- Ties the underside of a hoist's crossbeam to the carriage that lifts it.
- Datum: the middle of the beam's lower rear edge. The beam is aluminium tube, 76 mm from front to back, with 6.35 mm walls; this part is fixed to its underside for good.
- The carriage's flat front face is in line with the beam's rear face. It is 102 mm wide and ends 44 mm below the beam.
- Two 1/2 in bolts join the part to the carriage, 29 mm either side of centre and 25 mm below the beam. Their nuts and 25.4 mm washers go on at the front.
- Loads: up to 12 kN that pushes the beam back against the carriage, and 2.4 kN downwards.
- Dips into fresh water at every launch.
- Needed: 500 a year.

The push runs from front to back along the beam's underside, so the part needs walls that lie that way, with a face for the bolts between them. A folded channel gives both in one piece.

I use 9.5 mm 5052, laser-cut and folded twice with 14.3 mm inside radii. It is 134 mm wide, which leaves 86 mm of flat face between the bends, enough for both washers. The flanges run 70 mm forwards under the 76 mm beam, so a bead fits round their ends. One 6 mm bead along each flange takes 12,000 / (2 × 70 × 4.2) = 20 MPa in shear. The carriage meets the push about 25 mm lower, at the height of the bolts, which adds 12,000 × 25 / (2 × 4.2 × 70² / 6) = 44 MPa of bending, and makes 48 MPa together. A bead of 5356 filler shears at about 117 MPa, so it holds 2.4 times over.

Away from the beam the flanges have little to carry, so they slope back from 12 mm high at the tip to the full 44 mm at the root. The height ends level with the carriage. The 13.5 mm holes come within 8 mm of the bends, which would stretch them, and are drilled after folding.

The model, in CadQuery:

```python
"""Lower bracket, drawn upside down: the origin is the middle of the beam's lower rear edge, z points down and -y to the front."""

import cadquery as cq

HEAVY = 9.53
HEAVY_R = 14.3
LARGE_HOLE = 13.5
CRADLE_BOLT_Y = 29
LOWER_BOLT = 25
LOWER_W, LOWER_H, LOWER_D, LOWER_TIP = 134, 44, 70, 12


def channel(width, height, depth, t, radius, cut):
    """A folded channel that stands on z = 0, its back on y = 0 and its flanges toward -y; cut slopes the flanges' upper ends."""
    inside = (
        cq.Workplane("XY", origin=(0, -depth, 0))
        .box(width - 2 * t, depth - t, height, centered=(True, False, False))
        .edges("|Z and >Y")
        .fillet(radius)
    )
    slope = (
        cq.Workplane("YZ")
        .polyline([(-t - radius, height), (-depth, height - cut), (-depth, height)])
        .close()
        .extrude(width / 2, both=True)
    )
    return (
        cq.Workplane("XY", origin=(0, -depth, 0))
        .box(width, depth, height, centered=(True, False, False))
        .edges("|Z and >Y")
        .fillet(radius + t)
        .cut(inside)
        .cut(slope)
    )


holes = (
    cq.Workplane("XZ")
    .pushPoints([(-CRADLE_BOLT_Y, LOWER_BOLT), (CRADLE_BOLT_Y, LOWER_BOLT)])
    .circle(LARGE_HOLE / 2)
    .extrude(HEAVY)
)

result = channel(LOWER_W, LOWER_H, LOWER_D, HEAVY, HEAVY_R, LOWER_H - LOWER_TIP).cut(holes)
```
